A transformer coil is lowered over a steel core limb, with a narrow gap on each side. This part fills one side gap and supports the coil. Heights are from the coil's foot.

- The gap is 2.0 mm wide and 470 mm high. The limb's face is flat over 102 mm; the coil's inner wrap is flat from 46 mm on one side of the limb's middle to 51 mm on the other.
- Three glass-tape bands, 25 mm wide and 0.5 mm thick, run round the limb at 55, 235 and 415 mm.
- The part is on the limb before the coil comes down over it, and mustn't catch the coil's paper.
- In a short circuit, 23 kA peak in 36 turns over 450 mm makes 2.3 T, and presses the coil's 102 mm side inward with 2.3² / (2 × 4π × 10⁻⁷), about 2 MPa.
- It must insulate, in mineral oil at up to 100 °C.
- Quantity: 9,000 a year.

The coil needs a firm backing that insulates and soaks up oil without harm, so I use laminated pressboard. It is routed to shape and glued to the limb.

At 1.8 mm it leaves 0.2 mm for the coil to slide past. The width of 80 mm stays on the flat part of the wrap, which ends 46 mm from the middle on its shorter side. A strip wider than 92 mm would reach into the rounded corner.

The back has three grooves, 30 mm wide and 0.6 mm deep, so the strip lies flat on the steel over the bands. Between the grooves, 380 mm of its height bears on the limb. The short circuit then loads it with 2 × 102 × 450 / (80 × 380), about 3 MPa, which pressboard takes easily.

The top 4 mm are bevelled down to 0.8 mm. The coil's lower edge meets that tip with 1.2 mm to spare and is led on.

The part in FreeCAD (millimetres):

```python
"""Side packing."""

import FreeCAD as App
import Part
from FreeCAD import Vector

PACKETS = [(120, 102), (110, 126), (90, 148), (70, 160), (50, 166)]  # sheet width, and the stack out to that packet
CORE_W = PACKETS[0][0]
BANDS = 3
BAND_PITCH = 180
EYE_X = 126
WRAP_T = 1
PACK_H = 470
SIDE_PACKING_W = 80
PACKING_TIP_T = 0.8
PACKING_TAPER_L = 4
PACKING_PLAY = 0.2
BAND_GROOVE_W, BAND_GROOVE_DEPTH = 30, 0.6
SIDE_PACKING_T = (EYE_X - CORE_W) / 2 - WRAP_T - PACKING_PLAY
BANDS_Z = [PACK_H / 2 + (k - (BANDS - 1) / 2) * BAND_PITCH for k in range(BANDS)]  # from the foot of the coil pack


def profile(y, *corners):
    """A closed outline through corners (x, z), in the plane at y."""
    points = [Vector(x, y, z) for x, z in corners]
    return Part.Face(Part.makePolygon(points + points[:1]))


def packing(width, *face):
    """Glued on the limb by its back, x = 0, before the coil comes; it is grooved for the bands, and bears the inward force of a short circuit. face: corners (x, z)."""
    piece = profile(-width / 2, (0, 0), *face, (0, PACK_H)).extrude(Vector(0, width, 0))
    for z in BANDS_Z:
        corner = Vector(-BAND_GROOVE_DEPTH, -width / 2, z - BAND_GROOVE_W / 2)
        piece = piece.cut(Part.makeBox(2 * BAND_GROOVE_DEPTH, width, BAND_GROOVE_W, corner))
    return piece


def lead_in(thickness):
    """The face of a parallel packing, whose bevelled top leads the coil on."""
    return (thickness, 0), (thickness, PACK_H - PACKING_TAPER_L), (PACKING_TIP_T, PACK_H)


result = packing(SIDE_PACKING_W, *lead_in(SIDE_PACKING_T))
Part.show(result)
```
